- Keeps fingers and grit out of a greased spur gear pair under a lifting mast.
- Datum: axis of the large gear, at the underside of the plate that carries it.
- Large gear: 186 mm over its teeth. Pinion: 96 mm over its teeth, 135 mm along +x.
- Both gears' end screws reach 58 mm below the plate.
- Four standoffs with M6 threads end 65 mm below the plate, at x = −74 and 165 mm, y = ±78 mm.
- Room: 210 mm along +x, 115 mm to each side, 80 mm down.
- It comes off for greasing. It sees dust and splashes from the floor but carries no load.
- Yearly need: 120.

Nothing loads this cover, so thin sheet is enough: DC01, 1.9 mm, laser-cut, folded up on four sides and painted. At 120 a year a deep-drawing die wouldn't pay.

The case measures 288 × 198 mm and lies 4 mm clear of the teeth at both ends and on both sides. Its floor rests on the standoffs, 65 mm down, which leaves almost 7 mm under the end screws. The walls reach up to the plate, so no gap stays open along the rim.

Four 6.6 mm holes take M6 screws into the standoffs, and the pan drops straight off for greasing. The folded corners aren't welded. Each keeps a slit almost 5 mm wide from floor to rim, too narrow for a finger but, left empty, wide open to grit and splashes. So all four slits are closed over their whole height with polyurethane seam sealer, laid after painting against tape on the inside, and left to set before the pan is fitted. The rim still isn't oil-tight, so the gears must run in grease.

CAD program (OpenSCAD, mm):

```openscad
/*
Gear pan, drawn upside down: the outside of its floor lies at z = 0, and its walls point to -z.

The origin is the middle of the floor: in place, 45 mm along +x from the large gear's axis and 66.9 mm below the plate.
The slits of its corners are closed with seam sealer after painting, which isn't drawn.
*/

$fn = 96;

T2 = 1.9;
BEND_R = 2;  // inside radius of the folds in 1.9 sheet
CLEAR_6 = 6.6;
PAN = [-99, 189];
PAN_W = 198;
PAN_H = 65;
PAN_POSTS = [for (x = [-74, 165], y = [-78, 78]) [x, y]];
eps = 0.01;

function arc(r, from, to, steps = 24) =
    [for (i = [0 : steps]) let (angle = from + (to - from) * i / steps) r * [cos(angle), sin(angle)]];

// Holes square through a plate whose top lies at z = 0.
module holes(d, points, t) {
    for (p = points)
        translate([p[0], p[1], -t - eps])
            cylinder(d = d, h = t + 2 * eps);
}

// A fold and the wall that hangs from it, on the +y side; its root reaches 1 mm into the floor.
module wall(out, half, run, t, r) {
    translate([0, out, -t - r])
        rotate([90, 0, 90])
            linear_extrude(2 * half, center = true)
                polygon(concat(
                    [[-1, r]],
                    arc(r, 90, 0),
                    [[r, -run], [r + t, -run]],
                    arc(r + t, 0, 90),
                    [[-1, r + t]]
                ));
}

// A folded lid with mitred corners. Its outer top lies at z = 0, centred; drop: how far the walls hang down.
module lid(length, width, t, drop) {
    r = BEND_R;
    relief = t / 2 + 0.5;
    back = r + t;
    a = length / 2 - back;
    b = width / 2 - back;

    translate([0, 0, -t])
        linear_extrude(t)
            polygon([
                [a, b - relief], [a - relief, b], [relief - a, b], [-a, b - relief],
                [-a, relief - b], [relief - a, -b], [a - relief, -b], [a, relief - b]
            ]);

    for (angle = [0, 180]) {
        rotate([0, 0, angle - 90]) wall(a, b - relief, drop - back, t, r);
        rotate([0, 0, angle]) wall(b, a - relief, drop - back, t, r);
    }
}

// A folded case over two wheels, about the middle of its closed face.
module gear_case(span, width, depth, posts) {
    middle = (span[0] + span[1]) / 2;
    difference() {
        lid(span[1] - span[0], width, T2, depth + T2);
        holes(CLEAR_6, [for (p = posts) [p[0] - middle, p[1]]], T2);
    }
}

gear_case(PAN, PAN_W, PAN_H, PAN_POSTS);
```
